Where a lifting foot meets a car body, a replaceable pad must carry the body's flat lifting face without marking it. 80 pads are needed a year.

- Steel seat below: 76 mm along the sill and 80 mm across it, with two M8 threads 40 mm apart across the sill. The threads are 15 mm deep.
- Screws: M8 x 20 socket screws with 1.6 mm washers. The heads are 8 mm high and 13 mm in diameter.
- Body face: 45 mm wide, running along the sill. It must rest 25 mm above the seat.
- The body may arrive 3 mm to either side, and must not slide off sideways.
- Load: 2.45 kN, or twice that if the body rocks.
- Steel must never touch the body.

Nylon is softer than the body's steel and tough enough for daily knocks. At this number I mill the pad from cast PA6 bar rather than pay for a mould.

The bed is 52 mm wide: 45 mm for the face and 3.5 mm of play at each side. Lips 10 mm high keep the body from sliding off, and their 6 mm chamfers guide it in. With the bed at 25 mm, the block is 35 mm high. It is 100 mm long along the sill and 80 mm across.

Even when the body rocks, 4.9 kN on about 4,150 mm² of contact is only 1.2 MPa.

The screws stand in 18 mm counterbores, with 8 mm of nylon under the washers. That leaves 10.4 mm of screw for the seat's thread. The heads end 7.4 mm below the bed, so the pad can wear by that much before steel meets steel.

The part in CadQuery (millimetres):

```python
"""Flat pad. Its wide flat bed takes up the body's tolerance; a lip on each side keeps the sill from sliding off."""

import cadquery as cq

SIDES = (-1, 1)
CLEAR = {3: 3.2, 5: 5.5, 6: 6.6, 8: 9, 10: 11, 12: 13.5, 16: 17.5}
PAD_SCREW = 20
PAD_FLOOR = 8
PAD_COUNTERBORE = 18
PAD_SCREW_AT = [(0, s * PAD_SCREW) for s in SIDES]
FLAT_PAD = (100, 80, 35)
FLAT_BED = (52, 10, 6)
ON = (True, True, False)

length, width, height = FLAT_PAD
bed_w, bed_depth, lead_in = FLAT_BED

bed = (
    cq.Workplane("XY", origin=(0, 0, height - bed_depth))
    .box(length, bed_w, bed_depth, centered=ON)
)

result = (
    cq.Workplane("XY")
    .box(length, width, height, centered=ON)
    .cut(bed)
    .edges("(|X and >Z) exc (<Y or >Y)")
    .chamfer(lead_in)
    .copyWorkplane(cq.Workplane("XY", origin=(0, 0, height)))
    .pushPoints(PAD_SCREW_AT)
    .cboreHole(CLEAR[8], PAD_COUNTERBORE, height - PAD_FLOOR)
)
```
